Each wheel of a small rover is driven by a gearmotor that hangs under the base plate. This part joins the two. Datum: the shaft axis at the gearbox face, with "out" towards the wheel.

- Gearbox: 25 mm across, lying inward of the face; centring boss 7 mm across and 2.5 mm high; two M3 threads, 17 mm apart on a level line.
- Base plate: underside 23.5 mm above the axis, with four M3 holes 10 mm before and behind the axis, 10 and 22 mm inward.
- The base's screws go in from above and must tighten with nothing held below.
- The wheel's hub starts 5 mm out. The floor is 32.5 mm below the axis; keep 15 mm clear.
- Loads: 35 N upward at the wheel, 24 mm out, in a bump; 0.78 N m about the shaft.
- Dry indoor use. 16 a year.

The wheel load overhangs the gearbox face, so the part mainly has to resist bending. An angle of 2 mm DC01 sheet, laser-cut, bent once and zinc plated, does that without tooling.

The upright leg is 32 mm wide and lies on the outside of the gearbox face, with a 7.5 mm bore over the boss and two 3.4 mm holes. On that row of holes 17.7 mm of width is left: 35 N x 24 mm over 11.8 mm³ is 71 MPa, well within the steel's yield. The leg ends in a half circle of 16 mm radius, which leaves 16.5 mm to the floor.

The top leg reaches 28 mm inward under the base. Its four holes are 4.2 mm, for clinch nuts pressed in from below, so the screws tighten from above with no spanner underneath. The bend has 2 mm inside radius, and the inner corners of the top leg are rounded.

The part in build123d (millimetres):

```python
"""Motor bracket. In the gearmotor's frame: z along the shaft, y up."""

from build123d import *

def grid(x, y, dx, dy):
    """The four corners of a dx by dy rectangle about (x, y)."""
    return [(x + i * dx / 2, y + j * dy / 2) for i in (-1, 1) for j in (-1, 1)]


M3_CLEAR = 3.4
CLINCH_HOLE = 4.2
WHEEL_D = 65
AXLE_Z = WHEEL_D / 2
DECK_T = 4
DECK_Z = 60
DECK_UNDER = DECK_Z - DECK_T
MOTOR_HOLES = 17
BRACKET_T, BRACKET_R, BRACKET_W, BRACKET_REACH, BRACKET_BORE = 2, 2, 32, 28, 7.5
BRACKET_TOP = DECK_UNDER - AXLE_Z
BRACKET_BOLTS = grid(0, 16, 20, 12)  # along the robot, and inward from the gearbox face

with BuildPart() as bracket:
    with BuildSketch(Plane.YZ) as section:
        low, top = -BRACKET_W / 2, BRACKET_TOP
        Polygon((low, 0), (top - BRACKET_T, 0), (top - BRACKET_T, -BRACKET_REACH), (top, -BRACKET_REACH), (top, BRACKET_T), (low, BRACKET_T), align=None)
        fillet(section.vertices().sort_by_distance((top, BRACKET_T, 0))[0], BRACKET_R + BRACKET_T)
        fillet(section.vertices().sort_by_distance((top - BRACKET_T, 0, 0))[0], BRACKET_R)
    extrude(amount=BRACKET_W / 2, both=True)
    with BuildSketch():
        Rectangle(BRACKET_W, BRACKET_W / 2, align=(Align.CENTER, Align.MAX))
        Circle(BRACKET_W / 2, mode=Mode.SUBTRACT)
        Circle(BRACKET_BORE / 2)
        with GridLocations(MOTOR_HOLES, 0, 2, 1):
            Circle(M3_CLEAR / 2)
    extrude(amount=BRACKET_T, mode=Mode.SUBTRACT)
    fillet(bracket.edges().filter_by(Axis.Y).group_by(Axis.Z)[0], BRACKET_R)
    with BuildSketch(Plane.XZ.offset(-BRACKET_TOP)):
        with Locations(*[(x, -inward) for x, inward in BRACKET_BOLTS]):
            Circle(CLINCH_HOLE / 2)
    extrude(amount=BRACKET_T, mode=Mode.SUBTRACT)

result = bracket.part
```
